The palm side of a prosthetic hand needs a skin that shapes the palm, carries a bonded rubber grip pad and takes a push. Datum: wrist flange face and axis; x to the fingertips, y to the thumb, z out of the palm.

- Load: 200 N on any 20 mm patch of the pad.
- Flange boss: 47 mm across, x 0 to 5; radial M2 screws at x 2.6, one facing the palm and one 85° to each side.
- Supports: frame ribs at y −19 and 15, tops at z 0, as far as x 73; drive housings, tops at z 4.8, from x 69 to 84.
- Finger drives behind x 60 must not be touched: their housings reach z 1.4 and end at about x 50, and the bare motors behind them reach z 0.5.
- Frame plate, top at z −12.5: M2 screws from below at (77, −19) and (78, 15), in gaps 6.4 mm wide.
- Back cover meets it at z −6.
- Thumb root fills x 5 to 32, from y 8 outwards; its base reaches down to z 4.
- Palm width 85 mm at most. 150 a year, white.

A doubly curved shell with ribs and posts, at 150 a year, suits printing in tough resin, followed by paint. The general wall is 1.8 mm. Under the pad, which lies in a bed 0.8 mm deep, it is 2 mm.

That wall would sag if it spanned the palm, so a grid of 1.6 mm ribs backs it. Two long ribs stand on the frame's ribs, and two cross ribs at x 69.5 and 80 stand on the drive housings. The ribs over the motors end at z 3, which leaves 1.6 mm of air. I estimate about 0.14 mm of sag under 200 N, still to be tested.

In the thumb's hollow the wall itself comes lower than the ribs. It clears the bare index motor by 0.7 mm, but at its full 1.8 mm it would clear the rear edge of the index drive's housing, at x 50.5, by only about 0.15 mm, which a print can't be trusted to hold. So the wall is thinned from inside by 0.3 mm over x 49 to 53 and y 16 to 31; that leaves 1.5 mm of wall and about 0.45 mm of air.

Two posts, 5.8 mm across, reach down to the frame's plate between the drives and hold threaded inserts. A window open toward the thumb's side lets the thumb slide in after the cover is on. The front edge is blended by 0.5 mm.

CAD program (CadQuery, mm):

```python
"""Palm cover."""

import math
import cadquery as cq

PRINT_PLAY = 0.15
CLEAR = {1.6: 1.8, 2: 2.2, 3: 3.2}  # clearance holes, fine series; medium for M1.6
SUNK_HEAD = {1.6: 3, 2: 3.8, 3: 5.5}  # ISO 7046
FLANGE_D = 53
BOSS_D = 47
BOSS_T = 5
COVER_SCREW_X, COVER_SCREW_ANGLES = 2.6, (0, 85, 180, 275)
RIBS_Y = (-19, 15)
RIB_Z = (-14, 0)
PLATE_TOP = -12.5
PALM = [(0, -26.5, 26.5, -26.5, 26.5, 2, 2, 0, 44, 8), (5, -26.6, 26.6, -26.2, 26.1, 2, 2, 0, 34, 8),
        (10, -27.2, 26.9, -25.6, 24.9, 2.1, 2.1, -0.3, 16, 7), (16, -29.5, 27.7, -24.8, 22.6, 2.4, 2.3, -1, 5, 4.5),
        (22, -33.8, 30, -24, 20.2, 2.8, 2.7, -1.6, 3.2, 3), (28, -36.8, 32.6, -23.3, 17.9, 3.3, 3.1, -2, 3, 3.2),
        (35, -38.5, 34.3, -22.8, 15.6, 3.9, 3.5, -2, 3, 4.5), (45, -39.4, 35, -22, 13.3, 4.4, 4, -2, 3, 7.5),
        (52, -39.7, 35.2, -21.5, 12.3, 4.5, 4.3, -2, 3.6, 11), (57, -39.7, 35.2, -21.2, 11.8, 4.5, 4.5, -2, 6, 15),
        (62, -39.7, 35.2, -20.9, 11.4, 4.5, 4.6, -2, 13, 20), (70, -39.5, 35, -20.4, 10.8, 4.5, 4.8, -2, 30, 22),
        (82, -38.6, 34.2, -19.5, 9.8, 4.5, 5, -2, 40, 22), (96, -36.4, 32.2, -16.8, 8.4, 4.5, 5, -2, 40, 22)]
HOLLOW_RUN, HOLLOW_RISE, PALM_WALL, SEAM_Z = 12, 14, 1.8, -6
PALM_FRONT, FRONT_KNEE, FRONT_LEAN = [(83.6, -42), (89.2, 5), (83.9, 38)], 2, 4
WINDOW = [(8, 22, 3.5), (8.4, 16.8, 3.8), (11.7, 12.6, 4.6), (17, 12.3, 6), (24, 14, 4), (29, 18.5, 3.5), (29, 22, 3.5)]
WINDOW_SIDE, WINDOW_SILL = (4.5, 24), 4
PALM_PAD = [(20.7, -21.5), (23.5, -28), (31, -32.3), (44, -34), (60, -34.4), (75, -34), (81.5, -32), (84.3, -26), (86.3, -12),
            (87.2, 2), (86.8, 15), (84.8, 24.5), (80.5, 29.3), (72, 30.2), (66.5, 28), (63.3, 21), (60.5, 13), (56, 5), (50, -0.5),
            (41, -5), (31.5, -9), (23.5, -14)]
PAD_SUNK = 0.8
PALM_BLEND = 0.5
PAD_WALL, PAD_BACKING = 2, [(17, -41), (95, -41), (95, 37), (61, 37), (55, 11), (46, 2), (17, -9)]  # the wall under the pad, and its outline
BACKING_Z, BACKING_SHORT = 5.5, 1  # its lower edge, and how far it ends inside the front edge
PALM_RIB_T, PALM_RIB_ROOT, OVER_MOTORS = 1.6, 1.3, 3
LONG_RIBS = [(RIBS_Y[0], 15, 76, RIB_Z[1]), (-2, 31, 80, OVER_MOTORS), (RIBS_Y[1], 40, 77, RIB_Z[1])]  # y, from, to, foot
CROSS_RIBS, GUIDE_RIBS_X = [(31, 9), (44, 14), (57, 24)], (69.5, 80)  # x and the end toward the thumb; those that stand on the drive housings
COVER_POSTS, COVER_POST_D, INSERT_D, INSERT_L = [(77, -19), (78, 15)], 5.8, 3, 4
THIN_WALL, THINNED = 1.5, [(49, 16), (53, 16), (53, 31), (49, 31)]  # the wall over the rear edge of the index drive's housing, and its outline
KNUCKLE_Z = -4.5
GUIDE_TOP = 9.3


def polar(r, angle, about=(0, 0)):
    return about[0] + r * math.cos(math.radians(angle)), about[1] + r * math.sin(math.radians(angle))


def wrap(workplane, circles):
    """The outline of a band laid anticlockwise round circles (x, y, r); it passes inside those of negative r."""
    runs = []
    for (ax, ay, ar), (bx, by, br) in zip(circles, circles[1:] + circles[:1]):
        way = math.degrees(math.atan2(by - ay, bx - ax) - math.asin((br - ar) / math.hypot(bx - ax, by - ay)))
        runs.append((polar(ar, way - 90, (ax, ay)), polar(br, way - 90, (bx, by)), way))
    outline = workplane.moveTo(*runs[-1][1])
    for (x, y, r), (_, _, way_in), (start, stop, way_out) in zip(circles, runs[-1:] + runs[:-1], runs):
        if r:
            swing = (way_out - way_in) % 360 if r > 0 else -((way_in - way_out) % 360)
            outline = outline.threePointArc(polar(r, way_in - 90 + swing / 2, (x, y)), start)
        outline = outline.lineTo(*stop)
    return outline.close()


def section(x, y0, y1, z0, z1, n_up, n_down, mid, floor, rim):
    """A rounded outline across x. The thumb's hollow, given by floor and rim, is blended into its upper half."""
    y, half, edges = (y0 + y1) / 2, (y1 - y0) / 2, []
    for high, power, count in ((z1 - mid, n_up, 40), (z0 - mid, n_down, 16)):
        fine = []  # y, and z above mid
        for k in range(401):
            t = k * math.pi / 400
            fine.append((y + half * math.copysign(abs(math.cos(t)) ** (2 / power), math.cos(t)),
                         high * math.sin(t) ** (2 / power) if 0 < k < 400 else 0))
        run = [0]
        for a, b in zip(fine, fine[1:]):
            run.append(run[-1] + math.hypot(b[0] - a[0], b[1] - a[1]))
        step = run[-1] / count
        points, i = [cq.Vector(x, fine[0][0], mid)], 0
        for k in range(1, count):
            s = run[-1] * k / count
            while run[i + 1] <= s:
                i += 1
            part = (s - run[i]) / (run[i + 1] - run[i])
            py, pz = (a + (b - a) * part for a, b in zip(fine[i], fine[i + 1]))
            if high > 0:
                hollow = floor - mid + HOLLOW_RISE * max(0, 1 + (rim - py) / HOLLOW_RUN) ** 2.5
                pz = (pz ** -7 + hollow ** -7) ** (-1 / 7)
            points.append(cq.Vector(x, py, mid + pz))
        points.append(cq.Vector(x, fine[-1][0], mid))
        ways = [cq.Vector(0, 0, math.copysign(step, way * high)) for way in (1, -1)]
        edges.append(cq.Edge.makeSpline(points, tangents=ways, parameters=list(range(count + 1)), scale=False))
    return cq.Wire.assembleEdges(edges)


def even(rows, count):
    """Rows at even steps, on curves that pass through the given ones and never overshoot them."""
    steps = [math.hypot(b[0] - a[0], max(abs(v - u) for u, v in zip(a[1:5], b[1:5]))) for a, b in zip(rows, rows[1:])]
    rates = [[(v - u) / h for u, v in zip(a, b)] for a, b, h in zip(rows, rows[1:], steps)]
    slopes = [rates[0], *([2 * p * q / (p + q) if p * q > 0 else 0 for p, q in zip(a, b)] for a, b in zip(rates, rates[1:])), rates[-1]]
    out = []
    for i in range(count):
        s, k = i * sum(steps) / (count - 1), 0
        while k < len(steps) - 1 and s > steps[k]:
            s, k = s - steps[k], k + 1
        t, h = s / steps[k], steps[k]
        out.append([(1 + 2 * t) * (1 - t) ** 2 * a + t * (1 - t) ** 2 * h * p + t * t * (3 - 2 * t) * b + t * t * (t - 1) * h * q
                    for a, b, p, q in zip(rows[k], rows[k + 1], slopes[k], slopes[k + 1])])
    return out


def palm_skin(wall=0):
    """A smooth solid through the palm's rows, less a wall all round."""
    def inward(k, i):
        a, b = PALM[max(k - 1, 0)], PALM[min(k + 1, len(PALM) - 1)]
        return wall * min(math.hypot(1, (b[i] - a[i]) / (b[0] - a[0])), 2.2)
    rows = [[r[0], r[1] + inward(k, 1), r[2] - inward(k, 2), r[3] + inward(k, 3), r[4] - inward(k, 4), *r[5:8],
             r[8] - inward(k, 8), r[9] - inward(k, 9)] for k, r in enumerate(PALM)]
    return cq.Workplane(obj=cq.Solid.makeLoft([section(*r) for r in even(rows, 36)]))


def trimmed(form, cutter, r):
    """A skin with one end cut off, and the new edge blended."""
    outside = (cutter.val(), form.val().Shells()[0])

    def is_new(edge):
        middle = cq.Vertex.makeVertex(*edge.positionAt(0.5).toTuple())
        return max(shape.distance(middle) for shape in outside) < 0.01

    return form.cut(cutter).edges().filter(is_new).fillet(r)


def sunk_hole(x, r, angle, d, depth, rise):
    """A clearance hole toward the wrist's axis, countersunk for a flush head at radius r; above it the head's way is cleared by rise."""
    head, hole, spare = SUNK_HEAD[d] / 2, CLEAR[d] / 2, 0.1
    return (
        cq.Workplane("XZ", origin=(x, 0, r))
        .polyline([(0, -depth), (hole, -depth), (hole, hole - head), (head + spare, spare), (head + spare, rise + 0.4), (0, rise + 0.4)])
        .close()
        .revolve(360, (0, 0, 0), (0, 1, 0))
        .rotate((0, 0, 0), (1, 0, 0), angle)
    )


def palm_patch():
    """The palm pad's outline, drawn up through the palm."""
    return cq.Workplane("XY", origin=(0, 0, 2)).spline(PALM_PAD, periodic=True, makeWire=True).extrude(30)


def palm_front(z, x=0):
    """The outline of what lies beyond the covers' front edge, seen from the palm."""
    a, b, c = PALM_FRONT
    return (
        cq.Workplane("XY", origin=(x, 0, z))
        .moveTo(*a)
        .threePointArc(b, c)
        .lineTo(120, c[1])
        .lineTo(120, a[1])
        .close()
    )


def palm_shell(palm):
    """Both covers as one: a sleeve that sits on the flange's boss and is open toward the fingers."""
    front = cq.Face.makeFromWires(palm_front(FRONT_KNEE).val())
    lower = cq.Solid.extrudeLinear(front, cq.Vector(FRONT_LEAN, 0, -24))
    beyond = palm_front(FRONT_KNEE).extrude(30).union(cq.Workplane(obj=lower))
    ring = cq.Workplane("YZ", origin=(BOSS_T + 0.2, 0, 0)).rect(200, 200).extrude(-20)
    shell = (
        trimmed(palm, beyond, PALM_BLEND)
        .cut(palm_skin(PALM_WALL).cut(ring))
        .cut(cq.Workplane("YZ", origin=(-1, 0, 0)).circle(BOSS_D / 2 + PRINT_PLAY).extrude(BOSS_T + 2))
    )
    for angle in COVER_SCREW_ANGLES:
        shell = shell.cut(sunk_hole(COVER_SCREW_X, FLANGE_D / 2 - 0.3, angle, 2, 4, 1))
    return shell


def palm_backing():
    """A full wall under the pad, on a grid of ribs that stand on the frame's ribs and on the four drive housings."""
    backing = (
        cq.Workplane("XY", origin=(0, 0, BACKING_Z))
        .polyline(PAD_BACKING)
        .close()
        .extrude(30)
        .cut(palm_front(BACKING_Z, -BACKING_SHORT).extrude(30))
        .cut(palm_skin(PAD_SUNK + PAD_WALL))
    )
    for y, start, end, foot in LONG_RIBS:
        backing = backing.union(
            cq.Workplane("XY", origin=((start + end) / 2, y, foot)).box(end - start, PALM_RIB_T, 30, centered=(True, True, False))
        )
    for x, end, foot in [*((*rib, OVER_MOTORS) for rib in CROSS_RIBS), *((x, 38, KNUCKLE_Z + GUIDE_TOP) for x in GUIDE_RIBS_X)]:
        backing = backing.union(
            cq.Workplane("XY", origin=(x, end - 40, foot)).box(PALM_RIB_T, 80, 30, centered=(True, True, False))
        )
    return backing.intersect(palm_skin(PALM_RIB_ROOT))


palm = palm_skin()
cover = (
    palm_shell(palm)
    .cut(cq.Workplane("XY", origin=(0, 0, SEAM_Z)).rect(300, 300).extrude(-60))
    .union(palm_backing())
)

# thinned from inside, so that it clears the housing
cover = cover.cut(cq.Workplane("XY").polyline(THINNED).close().extrude(10).intersect(palm_skin(THIN_WALL)))

# the ring goes straight down over the boss
cover = cover.cut(cq.Workplane("XY").rect(2 * BOSS_T + 2, BOSS_D + 2 * PRINT_PLAY + 0.2).extrude(SEAM_Z - 1))

posts = cq.Workplane("XY", origin=(0, 0, PLATE_TOP)).pushPoints(COVER_POSTS).circle(COVER_POST_D / 2).extrude(20 - PLATE_TOP)
cover = (
    cover.union(posts.intersect(palm.translate((0, 0, -1.2))))
    .cut(cq.Workplane("XY", origin=(0, 0, PLATE_TOP)).pushPoints(COVER_POSTS).circle(INSERT_D / 2).extrude(INSERT_L))
    .cut(cq.Workplane("XY", origin=(0, 0, PLATE_TOP)).pushPoints(COVER_POSTS).circle(CLEAR[2] / 2).extrude(INSERT_L + 3))
)

cover = cover.cut(wrap(cq.Workplane("XY", origin=(0, 0, -1)), WINDOW).extrude(40))
side = [(WINDOW_SIDE[0] + 1.5, WINDOW_SILL + 1.5, 1.5), (WINDOW_SIDE[1] + 4, WINDOW_SILL, 0), (WINDOW_SIDE[1] + 4, 30, 0), (WINDOW_SIDE[0], 30, 0)]
cover = cover.cut(wrap(cq.Workplane("XZ", origin=(0, 37, 0)), side).extrude(20))

cover = cover.cut(palm_patch().cut(palm.translate((0, 0, -PAD_SUNK))))

result = cover
```
